The last gear of a spur reducer turns a lead screw at 200 rpm, in grease, 10 % of the time. It carries 1.7 N m at peak and 4.9 N m for a few seconds in a jam, both ways. The screw's pull also goes through it, from the washer to the bearing: 1.5 kN at peak and 4.3 kN in a jam. Heights count from the rear face of the screw's bearing, whose inner ring is 12.5 mm across and has to be clamped by this gear.

- Shaft: 7.94 mm with two flats 6.5 apart, up to height 11.3; then M6 with a 12 × 1.6 washer and a lock nut. The washer's underside lies at 11.9.
- Mating pinion: 12 teeth, module 0.7, 20°, shift +0.3, 18.2 mm away, heights 7.2 to 13.4. Ratio 12:40.
- Another wheel comes within 7.2 mm of the axis between heights 3.2 and 7.2.
- Housing: 15 mm radius free from height 7.2 to the ceiling at 14.1. Below 7.2, connectors and their wires come within 12 mm of the axis. The bearing's seat, 22 mm across, ends at 2.6, and the circlip in it comes within 7.3 mm of the axis up to height 1.

Quantity: 50,000 a year.

In a jam the teeth see 4.9 N m / 14 mm = 350 N, so I choose sintered steel, hardened. Pressing also gives the flatted bore without a broach.

The wheel has 40 teeth with a shift of −0.3, which keeps the standard centre distance with this pinion. It is 5.5 mm wide from height 7.7, so it clears the neighbouring wheel and the connectors by 0.5 mm and lies wholly within the pinion's length. Across the tips it measures 29 mm.

A 12 mm hub reaches down to the bearing and presses only on its inner ring. It passes the neighbouring wheel with 1.2 mm to spare and the circlip with 1.3 mm. The screw's pull in a jam presses it with 4300 N / 67 mm² = 64 MPa, which is little for this steel. The bore has 0.12 mm of play on the shaft and its flats, with rounded corners. A recess 14 mm across and 1.3 deep lets the washer down to its height.

The part in FreeCAD (millimetres):

```python
"""Output gear."""

import math
import FreeCAD as App
import Part
from FreeCAD import Vector

GEAR_SEAT_D = 7.94
FLATS = 6.5
SEAT_FIT = 0.12
BEARING_708 = (8, 12.5, 22, 7)
SEAT_Z = -11
CIRCLIP_Z = SEAT_Z + 2 * BEARING_708[3]
STAGES = [(0.5, 12, 30), (0.7, 12, 30), (0.7, 12, 40)]
SHIFT, BACKLASH, PRESSURE_ANGLE = 0.3, 0.06, 20  # the pinions gain the shift that the wheels lose; backlash a gear
OUTPUT_Z, OUTPUT_W, OUTPUT_HUB = 10.7, 5.5, 12
RECESS_D, RECESS_DEPTH = 14, 1.3


def slope(angle):
    return math.tan(math.radians(angle))


def polar(radius, angle):
    return Vector(radius * math.cos(math.radians(angle)), radius * math.sin(math.radians(angle)), 0)


def gear_outline(module, teeth, shift):
    pitch = module * teeth / 2
    base, tip, root = pitch * math.cos(math.radians(PRESSURE_ANGLE)), pitch + module * (1 + shift), pitch - module * (1.25 - shift)
    thick = module * (math.pi / 2 + 2 * shift * slope(PRESSURE_ANGLE)) - BACKLASH

    def half_tooth(radius):
        roll = math.acos(min(base / radius, 1))
        return math.degrees(thick / (2 * pitch) + slope(PRESSURE_ANGLE) - math.radians(PRESSURE_ANGLE) - math.tan(roll) + roll)

    foot = max(base, root + module / 4)
    flank = (foot, (foot + tip) / 2, tip)
    heel = half_tooth(foot) + math.degrees(module / 8 / root)
    edges = []
    for tooth in range(teeth):
        mid = tooth * 360 / teeth
        rising = [polar(radius, mid - half_tooth(radius)) for radius in flank]
        falling = [polar(radius, mid + half_tooth(radius)) for radius in reversed(flank)]
        gap = [polar(root, mid + angle) for angle in (heel, 180 / teeth, 360 / teeth - heel)]
        edges += [
            Part.LineSegment(polar(root, mid - heel), rising[0]).toShape(),
            Part.Arc(*rising).toShape(),
            Part.Arc(rising[-1], polar(tip, mid), falling[0]).toShape(),
            Part.Arc(*falling).toShape(),
            Part.LineSegment(falling[-1], gap[0]).toShape(),
            Part.Arc(*gap).toShape(),
        ]
    return Part.Face(Part.Wire(edges))


def wheel_outline(stage):
    return gear_outline(STAGES[stage][0], STAGES[stage][2], -SHIFT)


def keyed_bore(length):
    radius = (GEAR_SEAT_D + SEAT_FIT) / 2
    y = (FLATS + SEAT_FIT) / 2
    x = math.sqrt(radius**2 - y**2)
    outline = Part.Wire([
        Part.Arc(Vector(x, -y, 0), Vector(radius, 0, 0), Vector(x, y, 0)).toShape(),
        Part.LineSegment(Vector(x, y, 0), Vector(-x, y, 0)).toShape(),
        Part.Arc(Vector(-x, y, 0), Vector(-radius, 0, 0), Vector(-x, -y, 0)).toShape(),
        Part.LineSegment(Vector(-x, -y, 0), Vector(x, -y, 0)).toShape(),
    ])
    bore = Part.Face(outline).extrude(Vector(0, 0, length))
    corners = [e for e in bore.Edges if e.BoundBox.ZLength > length / 2]
    return bore.makeFillet(0.5, corners)


hub_l = OUTPUT_Z - CIRCLIP_Z
hub = Part.makeCylinder(OUTPUT_HUB / 2, hub_l)  # bears on the bearing's inner ring
wheel = wheel_outline(2).extrude(Vector(0, 0, OUTPUT_W)).translated(Vector(0, 0, hub_l))
gear = hub.fuse(wheel).removeSplitter()
gear = gear.makeFillet(0.5, [e for e in gear.Edges if e.isClosed() and abs(e.CenterOfMass.z - hub_l) < 1e-4])

# recess for the washer
recess = Part.makeCone(
    RECESS_D / 2 - RECESS_DEPTH * slope(10), RECESS_D / 2, RECESS_DEPTH, Vector(0, 0, hub_l + OUTPUT_W - RECESS_DEPTH)
)
gear = gear.cut(recess)
gear = gear.cut(keyed_bore(hub_l + OUTPUT_W))

result = gear.removeSplitter()
Part.show(result)
```
